We need the moving lower half of a ball clamp that holds a drum's rod. A fixed upper half sits above it.

Take x along the clamp, y towards the rod, z up, with the ball's centre at (0, 2, 0).

- Ball: 38 mm, resin.
- Hinge: 5 mm rivet along y at x = −30, z = −2.5, between lugs 11.4 mm apart centred on y = 0.
- Bolt: M8 × 55, up through x = 29.5, y = 0. Its head is 13 mm across flats and 5.3 mm high. It must not turn, and its tip must reach z = 38.
- Spring round the bolt: 12.6 mm outside, 25 mm long when locked, upper end at z = 14.
- Upper half: underside at z = 2.5, but hollow up to z = 16 between the lugs. Keep at least 4 mm clear of it when locked.
- Rod: 10 mm, leaves along +y; swings 34.5° towards the bolt and 24.5° towards the hinge, tilts 27° down.

The bolt pulls 2 kN and the ball pushes back with 4 kN. The jaw opens 3°. It shows, so it needs a bright finish. Yearly need: 20,000.

This is a lever with the ball midway, so it bends most across the cup. I run an 11 mm wide rib along its back from the hinge past the cup. It is die-cast in zinc, which forms cup, pockets and rib in one shot, then chromed.

The cup bears on a band 32° to 45° from the gap, with its bottom relieved by 1 mm. The domed back leaves about 3.4 mm of metal behind that relief.

The rib ends in a 15 mm round knuckle with a 5.2 mm hole. The rivet's bearing pressure is 2,000 / (11 × 5) = 36 MPa.

A hexagon pocket, 13.6 mm across flats at its mouth and 13.2 mm at its floor, stops the bolt turning and sinks its head flush. A 14 mm spring seat faces it from above, leaving 5.7 mm of metal to take the bolt's pull.

Bays cored from the hidden gap side thin the heavy places, and a flared window lets the rod swing.

The model, in FreeCAD:

```python
"""Right jaw."""

import FreeCAD as App
import Part
from FreeCAD import Vector
from math import atan2, cos, degrees, radians, sin, sqrt, tan

DRAFT, WALL, EDGE, COVE = 1.5, 3, 0.8, 0.5  # of the die castings
CORNER = 1.2  # of the cored pockets
BALL_D, BALL_Y, GAP = 38, 2, 5
CUP_PLAY = 0.05  # drawn with the nut just seated: half a turn more takes up this play and squeezes the ball
CUP_SEAT = (45, 32)
CUP_RELIEF, CUP_LIP, CUP_MOUTH = 1, 1, (18.4, 19.4)  # the cup's bottom, its round lip and its mouth stand clear of the ball
HALF_IN, HALF_OUT, SIDE_R, NOSE_X, NOSE_R, HEEL_X = 21, 22.5, 70, 29, 13, -22
BOLT_X = 29.5
BOLT_AF = 13
BOLT_HEAD = 5.3
HINGE_X = -30
HINGE_Z = -GAP / 2
KNUCKLE_R = 7.5
TONGUE_W = 11
RIVET_HOLE = 5.2
DOME_R, SEAT_D = 23.5, 19
WINDOW_ANGLE = 5
WINDOW = [(7, 12, 6.5, 14.5), (24, 19, 11.5, 18)]  # y from the ball, half width at the gap and at the floor, half height
WINDOW_R = 5
CUP_RING_R = 17
CUP_WALL_R = 20.8
WINDOW_WALLS = (-15, 17.5)
JAW_BAYS = -12.5
CHANNEL_W, CHANNEL_ENDS, CHANNEL_DROP = 4, (-24.5, 24), 2  # cores the rib before and behind the cup
SPRING_SEAT_D = 14
SPRING_FROM = -11
JAW_FACE, JAW_SEAT, JAW_BOLT_HOLE, TONGUE_FILLET = -17, -22, 8.5, 0.4
JAW_HOOD = [(19, JAW_FACE), (1, -23.5), (-7, -22.5), (HEEL_X, -13.5)]
JAW_RIB = [(23, -20), (2, -26), (-7, -24.5), (HEEL_X, -18), (-35, -8)]
OUTER_ARC, INNER_ARC = ((NOSE_X - sqrt((SIDE_R - NOSE_R) ** 2 - y**2), y) for y in (HALF_OUT - SIDE_R, SIDE_R - HALF_IN))


def polar(r, angle, x=0, y=0):
    """The point at an angle on a circle about (x, y)."""
    return (x + r * cos(radians(angle)), y + r * sin(radians(angle)))


def prism(points, y0, y1):
    """A side profile, given as (x, z), from y0 to y1."""
    wire = Part.makePolygon([Vector(x, y0, z) for x, z in [*points, points[0]]])
    return Part.Face(wire).extrude(Vector(0, y1 - y0, 0))


def ridge(points, y0, y1, base, radius=12):
    """A side profile on the level base, its crests rounded, from y0 to y1."""
    solid = prism([(points[0][0], base), *points, (points[-1][0], base)], y0, y1)
    crests = [
        e for e in solid.Edges
        if (round(e.CenterOfMass.x, 3), round(e.CenterOfMass.z, 3)) in points[1:-1]
    ]
    return solid.makeFillet(radius, crests)


def underside(shape):
    """The edges of the faces that look down."""
    edges = []
    for face in shape.Faces:
        u0, u1, v0, v1 = face.ParameterRange
        if face.normalAt((u0 + u1) / 2, (v0 + v1) / 2).z < -0.5:
            edges += face.Edges
    return edges


def round_floor(solid, radius):
    """The solid with the edges of its lowest face rounded."""
    floor = min(solid.Faces, key=lambda f: f.CenterOfMass.z)
    return solid.makeFillet(radius, floor.Edges)


def oval(inset=0):
    """The plan of a clamp: two side arcs and a round nose. The arcs run on past the heel."""
    r, nose = SIDE_R - inset, NOSE_R - inset
    (ox, oy), (ix, iy) = OUTER_ARC, INNER_ARC
    k = nose / (SIDE_R - NOSE_R)
    tail_in = Vector(*polar(r, -110, ix, iy))
    nose_in = Vector(NOSE_X + k * (NOSE_X - ix), -k * iy)
    nose_out = Vector(NOSE_X + k * (NOSE_X - ox), -k * oy)
    tail_out = Vector(*polar(r, 110, ox, oy))
    return Part.Wire([
        Part.Arc(tail_in, Vector(ix, iy - r), nose_in).toShape(),
        Part.Arc(nose_in, Vector(NOSE_X + nose, 0), nose_out).toShape(),
        Part.Arc(nose_out, Vector(ox, oy + r), tail_out).toShape(),
        Part.makeLine(tail_out, tail_in),
    ])


def drafted_block():
    """The plan of the clamp with its square heel, drafted downward from the gap."""
    top, bottom = -GAP / 2, -30
    inset = (top - bottom) * tan(radians(DRAFT))
    rims = [oval().translated(Vector(0, 0, top)), oval(inset).translated(Vector(0, 0, bottom))]
    heel = prism([(HEEL_X, top), (50, top), (50, bottom), (HEEL_X + inset, bottom)], -30, 30)
    return Part.makeLoft(rims, True, True).common(heel)


def dome(face):
    """The back of a cup, where it stands out of the flat face beside the rib."""
    z = 0.95 * face
    x = -sqrt(DOME_R**2 - z**2)
    mid_x, mid_z = polar(DOME_R, (degrees(atan2(z, x)) - 90) / 2)
    rim, pole = Vector(x, BALL_Y, z), Vector(0, BALL_Y, -DOME_R)
    wire = Part.Wire([
        Part.Arc(rim, Vector(mid_x, BALL_Y, mid_z), pole).toShape(),
        Part.makeLine(pole, Vector(0, BALL_Y, z)),
        Part.makeLine(Vector(0, BALL_Y, z), rim),
    ])
    return Part.Face(wire).revolve(Vector(0, BALL_Y, 0), Vector(0, 0, 1), 180)


def window_section(y, wide, narrow, high):
    """A hexagon across the window, rounded at its top and bottom corners."""
    lean = degrees(atan2(wide - narrow, high))
    cx = narrow - WINDOW_R * tan(radians((90 - lean) / 2))
    corner = [polar(WINDOW_R, a, cx, high - WINDOW_R) for a in (lean, (lean + 90) / 2, 90)]
    path = [
        [(wide, 0)],
        corner,
        [(-x, z) for x, z in reversed(corner)],
        [(-wide, 0)],
        [(-x, -z) for x, z in corner],
        [(x, -z) for x, z in reversed(corner)],
    ]
    edges = []
    for here, there in zip(path, path[1:] + path[:1]):
        points = [Vector(x, y, z) for x, z in here]
        if len(points) == 3:
            edges.append(Part.Arc(*points).toShape())
        edges.append(Part.makeLine(points[-1], Vector(there[0][0], y, there[0][1])))
    return Part.Wire(edges)


def socket():
    """The room for a ball, and the window in which its rod swings."""
    window = Part.makeLoft([window_section(*section) for section in WINDOW], True, True)

    r = BALL_D / 2 + CUP_PLAY
    depth = r + CUP_RELIEF
    seat = [polar(r, -angle) for angle in (CUP_SEAT[0], sum(CUP_SEAT) / 2, CUP_SEAT[1])]
    bottom_z = (r**2 - depth**2) / (2 * (depth + seat[0][1]))  # centre of the arc that runs level into the axis
    bottom_end = degrees(atan2(seat[0][1] - bottom_z, seat[0][0]))
    lip = polar(r + CUP_LIP, -CUP_SEAT[1])
    lip_end = (lip[0], lip[1] + CUP_LIP)
    bottom_mid = polar(depth + bottom_z, (bottom_end - 90) / 2, 0, bottom_z)
    lip_mid = polar(CUP_LIP, 90 + (90 - CUP_SEAT[1]) / 2, *lip)
    arcs = [
        [(0, -depth), bottom_mid, seat[0]],
        seat,
        [seat[2], lip_mid, lip_end],
    ]
    lines = [lip_end, (CUP_MOUTH[0], lip_end[1]), (CUP_MOUTH[1], 0), (0, 0), (0, -depth)]
    # the profile stands in the middle of the window
    wire = Part.Wire([
        *(Part.Arc(*(Vector(0, *p) for p in arc)).toShape() for arc in arcs),
        *Part.makePolygon([Vector(0, *p) for p in lines]).Edges,
    ])
    cup = Part.Face(wire).revolve(Vector(0, 0, 0), Vector(0, 0, 1), 360)
    room = cup.fuse(window)
    room.rotate(Vector(0, 0, 0), Vector(0, 0, 1), -WINDOW_ANGLE)
    room.translate(Vector(0, BALL_Y, 0))
    return room


def pocket(plan, mouth, floor):
    """Cored pockets: round corners, drafted walls and a rounded floor. The plan lies CORNER inside the mouth."""
    foot = CORNER - (mouth - floor) * tan(radians(2))
    cores = []
    for face in plan.Faces:
        rims = [
            face.makeOffset2D(d).Wires[0].translated(Vector(0, 0, z))
            for d, z in ((CORNER, mouth), (foot, floor))
        ]
        cores.append(round_floor(Part.makeLoft(rims, True, True), COVE))
    return cores


def bolt_cone(r0, r1, z0, z1):
    """A cone on the bolt's axis, from z0 up to z1."""
    return Part.makeCone(r0, r1, z1 - z0, Vector(BOLT_X, 0, z0))


def plate(x0, x1, y0, y1):
    """A flat rectangle at z = 0."""
    return Part.makePlane(x1 - x0, y1 - y0, Vector(x0, y0, 0))


def disc(r, x, y):
    """A flat disc at z = 0."""
    return Part.Face(Part.Wire(Part.makeCircle(r, Vector(x, y, 0))))


def coring():
    """What is sunk from the gap into the jaw: the bays and channels round the cup, and the spring's seat."""
    x0, x1 = WINDOW_WALLS
    inset = WALL + CORNER
    tongue = TONGUE_W / 2 + CORNER
    bays = Part.Face(oval(inset)).common(plate(HEEL_X + inset, 50, -30, 30))
    for island in (
        plate(-45, 45, -tongue, tongue),
        plate(x0 - CORNER, x1 + CORNER, -CORNER, SIDE_R + CORNER),
        disc(CUP_WALL_R + CORNER, 0, BALL_Y),
        disc(SEAT_D / 2 + CORNER, BOLT_X, 0),
    ):
        bays = bays.cut(island)
    cores = pocket(bays, -GAP / 2, JAW_BAYS)
    half = CHANNEL_W / 2 - CORNER
    for x0, x1 in ((CHANNEL_ENDS[0], -CUP_WALL_R), (CUP_RING_R, CHANNEL_ENDS[1])):
        channel = plate(x0 + CORNER, x1 - CORNER, -half, half)
        cores += pocket(channel, WALL, JAW_BAYS - CHANNEL_DROP)
    r = SPRING_SEAT_D / 2
    seat = bolt_cone(r - tan(radians(2)) * (-GAP / 2 - SPRING_FROM), r, SPRING_FROM, -GAP / 2)
    seat.rotate(Vector(BOLT_X, 0, 0), Vector(0, 0, 1), 180)  # turns the seam into the channel
    return [*cores, round_floor(seat, COVE)]


def jaw_rib():
    """The rib and its knuckle, drafted both ways from the hinge."""
    w = TONGUE_W / 2
    low, high = (w - tan(radians(1)) * abs(z - HINGE_Z) for z in (-30, 10))
    section = [(w, HINGE_Z), (high, 10), (-high, 10), (-w, HINGE_Z), (-low, -30), (low, -30), (w, HINGE_Z)]
    sides = Part.Face(Part.makePolygon([Vector(-45, y, z) for y, z in section])).extrude(Vector(90, 0, 0))
    knuckle = Part.makeCylinder(KNUCKLE_R, 2 * TONGUE_W, Vector(HINGE_X, TONGUE_W, HINGE_Z), Vector(0, -1, 0))
    rib = ridge(JAW_RIB, -TONGUE_W, TONGUE_W, HINGE_Z).fuse(knuckle).removeSplitter()
    rib = rib.common(sides).removeSplitter()
    edges = [
        e for e in underside(rib)
        if abs(e.CenterOfMass.y) > 1 or e.CenterOfMass.x > JAW_RIB[0][0] - 0.1
    ]
    return rib.makeFillet(EDGE, edges)


def jaw_body():
    """The outside of the right jaw."""
    flat = Part.makeBox(50 - HEEL_X, 30, -JAW_FACE, Vector(HEEL_X, -30, JAW_FACE))
    body = ridge([(50, JAW_FACE), *JAW_HOOD], 0, 30, 0).fuse(flat).removeSplitter()
    body = body.common(drafted_block()).removeSplitter()
    rim = [
        e for e in underside(body)
        if abs(e.CenterOfMass.y) > 0.1
        and (not isinstance(e.Curve, Part.Line) or e.CenterOfMass.x < HEEL_X + 1)
    ]
    body = body.makeFillet(EDGE, rim)
    body = body.fuse(dome(JAW_FACE)).fuse(jaw_rib()).removeSplitter()
    roots = [
        e for e in body.Edges
        if isinstance(e.Curve, Part.Line)
        and HEEL_X <= e.CenterOfMass.x <= HEEL_X + 0.5
        and abs(e.CenterOfMass.y) < TONGUE_W / 2
        and abs(e.tangentAt(e.FirstParameter).z) > 0.9
    ]
    body = body.makeFillet(TONGUE_FILLET, roots)
    seat = round_floor(bolt_cone(SEAT_D / 2 - 0.2, SEAT_D / 2, JAW_SEAT, JAW_FACE), EDGE)
    return body.fuse(seat).removeSplitter()


def bolt_pocket():
    """The hexagon that keeps the bolt from turning."""
    rims = []
    for z in (0, BOLT_HEAD):
        r = ((BOLT_AF + 0.6) / 2 - z * tan(radians(2))) / cos(radians(30))
        rims.append(Part.makePolygon([Vector(*polar(r, 30 + 60 * (i % 6), BOLT_X), JAW_SEAT + z) for i in range(7)]))
    return Part.makeLoft(rims, True, True)


def bolt_hole(d, z0, z1):
    """A cored hole, d across at z0 and widening toward z1."""
    return bolt_cone(d / 2, d / 2 + tan(radians(2)) * (z1 - z0), z0, z1)


def jaw_casting():
    part = jaw_body().cut(socket())
    for core in coring():
        part = part.cut(core)
    return part.cut(bolt_pocket()).cut(bolt_hole(JAW_BOLT_HOLE, JAW_SEAT + BOLT_HEAD, SPRING_FROM))


rivet_hole = Part.makeCylinder(
    RIVET_HOLE / 2, 4 * TONGUE_W, Vector(HINGE_X, 2 * TONGUE_W, HINGE_Z), Vector(0, -1, 0)
)

result = jaw_casting().cut(rivet_hole)
Part.show(result)
```
